Signal cables on a survey boat loop up from the hulls and go down inside two upright tubes. The top of each tube must be closed round its cable.

- The tube is PVC pipe, 25 mm outside with a 1.9 mm wall, cut square.
- The cable is 5 mm thick and enters from above through a bought M12 × 1.5 gland. The gland has 10 mm of thread and a 15 mm hexagon, and sits on the tube's axis.
- Rain must not get in, nor collect round the gland.
- The cable tugs sideways as the boat moves; the closure must not work loose.
- It stays outdoors all year.
- 20 a year are needed, too few for a tool of its own.

Closing a PVC pipe for good is easiest with more PVC, because the two can be solvent-welded into one. At 20 a year the cap is turned from bar.

The socket is 25.1 mm in diameter and 19 mm deep. That is a close fit for solvent, and long enough that a tug on the cable does not rock the cap. The outside is 33 mm, so the wall round the pipe is about 4 mm.

Above the socket 11 mm of solid remains, tapped M12 × 1.5 right through. It has room for all 10 mm of the gland's thread, so no locknut is needed inside the pipe, where none could be reached.

The top edge has a 4 mm chamfer that sheds rain. The flat left inside it is 25 mm across and seats the 15 mm hexagon fully. Hexagon and parallel thread alone do not keep rain out, as it can creep under the one and down the other. So an M12 sealing washer of EPDM, 16 mm outside and 1.2 mm thick, goes under the hexagon; squeezed to 1 mm, it leaves 9 mm of the gland's thread in the cap, which is still ample. A 0.8 mm chamfer at the mouth helps the pipe in.

CAD program (build123d, mm):

```python
"""Post cap."""

from build123d import *

ON_BASE = (Align.CENTER, Align.CENTER, Align.MIN)
SOCKET_D = 25.1
SOCKET_DEPTH = 19
SLEEVE_D = 33
CAP_L = 30


def rims(part, *heights):
    """The circular edges of a round piece at these heights."""
    return [e for e in part.edges().filter_by(GeomType.CIRCLE) if any(abs(e.arc_center.Z - z) < 1e-6 for z in heights) and abs(e.normal().Z) > 0.99]


with BuildPart() as cap:
    Cylinder(SLEEVE_D / 2, CAP_L, align=ON_BASE)
    chamfer(rims(cap, CAP_L), 4)
    Cylinder(SOCKET_D / 2, SOCKET_DEPTH, align=ON_BASE, mode=Mode.SUBTRACT)
    chamfer(rims(cap, 0), 0.8)
    Hole(12 / 2)  # M12 x 1.5 for the gland, which sits on a sealing washer

result = cap.part
```
